This pinion sits on a servo motor's shaft and drives the turning axis of a robot arm. It goes in with the motor, from above, through a 46 mm hole.

Distances run from the shaft's shoulder toward its end:

- The shaft is Ø19 and 36 mm long, before a Ø25 shoulder, with a 6 mm key that stands 2.4 mm proud over 24 mm, from 10 to 34 mm. Its end has an M6 thread, for a screw with a Ø28 washer.
- The mating gear has 94 teeth, module 1.5, 20°, with its axis 90 mm away. Its teeth lie from 24 to 38 mm.
- Peak torque is 13 N m, reversing, at up to 2,900 rpm, in grease.
- The pinion must not creep along the shaft, and it should slide on without fitting.
- Yearly number: 300.

Ninety millimetres between axes at module 1.5 gives 2 × 90 / 1.5 − 94 = 26 teeth. The tip circle is then Ø42, which passes the 46 mm hole.

The mating teeth end 2 mm beyond the shaft, so the pinion is made 40 mm long and overhangs the shaft by 4. That also lets the end screw and washer pull it hard against the shoulder. The teeth take the last 18 mm, 2 more than needed at each side. The rest is a plain Ø34 hub.

The keyway is 6.07 wide, a sliding fit. The key is pressed with 13,000 / 9.5 / (24 × 2.4) = 24 MPa. An M4 set screw in the hub bears on the key as a second lock.

The force on the teeth is 13 / 0.0195 = 667 N, always reversing. So the steel is 16MnCr5 with case-hardened teeth, and the bore is ground.

CAD program (CadQuery, mm):

```python
"""Pinion. Its toothed end is at z = 0, and the end that meets the shaft's shoulder at z = 40."""

import math
import cadquery as cq

LEAD_IN = 0.5

J1_SHAFT = 19
J1_KEY = 6
SHAFT_SHOULDER = 4
KEY_PLAY = 0.07  # the hubs' keyways are D10, the sliding fit of DIN 6885; a screw in each shaft's end clamps its hub
MODULE = 1.5
PINION_TEETH = 26

J1_MOTOR_Z = 168

GEAR_Z = 126
GEAR_W = 14
BACKLASH = 0.1
PINION_Z, PINION_W, KEYWAY_TO = GEAR_Z - 2, GEAR_W + 4, 12.3
PINION_HUB = (34, J1_MOTOR_Z - SHAFT_SHOULDER - PINION_Z - PINION_W)  # a screw in the shaft's end draws it against the shaft's shoulder
PINION_LOCK = (4, 7)  # thread and depth


def polar(r, a):
    return (r * math.cos(a), r * math.sin(a))


def gear_profile(teeth):
    """Involute teeth of 20 degrees, with one on the x axis."""
    pitch_r, angle = MODULE * teeth / 2, math.radians(20)
    base_r, root_r, tip_r = pitch_r * math.cos(angle), pitch_r - 1.25 * MODULE, pitch_r + MODULE

    def involute(r):
        a = math.acos(min(base_r / r, 1))
        return math.tan(a) - a

    def half(r):
        return (math.pi * MODULE / 2 - BACKLASH) / (2 * pitch_r) + involute(pitch_r) - involute(r)

    middle_r, step = (base_r + tip_r) / 2, 2 * math.pi / teeth
    profile = cq.Workplane("XY").moveTo(*polar(root_r, -half(base_r)))
    for k in range(teeth):
        a = k * step
        profile = (
            profile.lineTo(*polar(base_r, a - half(base_r)))
            .threePointArc(polar(middle_r, a - half(middle_r)), polar(tip_r, a - half(tip_r)))
            .threePointArc(polar(tip_r, a), polar(tip_r, a + half(tip_r)))
            .threePointArc(polar(middle_r, a + half(middle_r)), polar(base_r, a + half(base_r)))
            .lineTo(*polar(root_r, a + half(base_r)))
            .threePointArc(polar(root_r, a + step / 2), polar(root_r, a + step - half(base_r)))
        )
    return profile.close()


length = PINION_W + PINION_HUB[1]
hub = cq.Workplane("XY", origin=(0, 0, PINION_W - 1)).circle(PINION_HUB[0] / 2).extrude(PINION_HUB[1] + 1)
bore = cq.Workplane("XY").circle(J1_SHAFT / 2).extrude(length)
lock = (
    cq.Workplane("YZ", origin=(PINION_HUB[0] / 2, 0, PINION_W + PINION_HUB[1] / 2))
    .circle(PINION_LOCK[0] / 2)
    .extrude(-PINION_LOCK[1])
)
keyway = cq.Workplane("XY").box(KEYWAY_TO, J1_KEY + KEY_PLAY, length, centered=(False, True, False))  # DIN 6885, 6 x 6

result = (
    gear_profile(PINION_TEETH)
    .extrude(PINION_W)
    .union(hub)
    .cut(bore)
    .faces(">Z")
    .edges()
    .chamfer(LEAD_IN)
    .cut(keyway)
    .cut(lock)
)
```
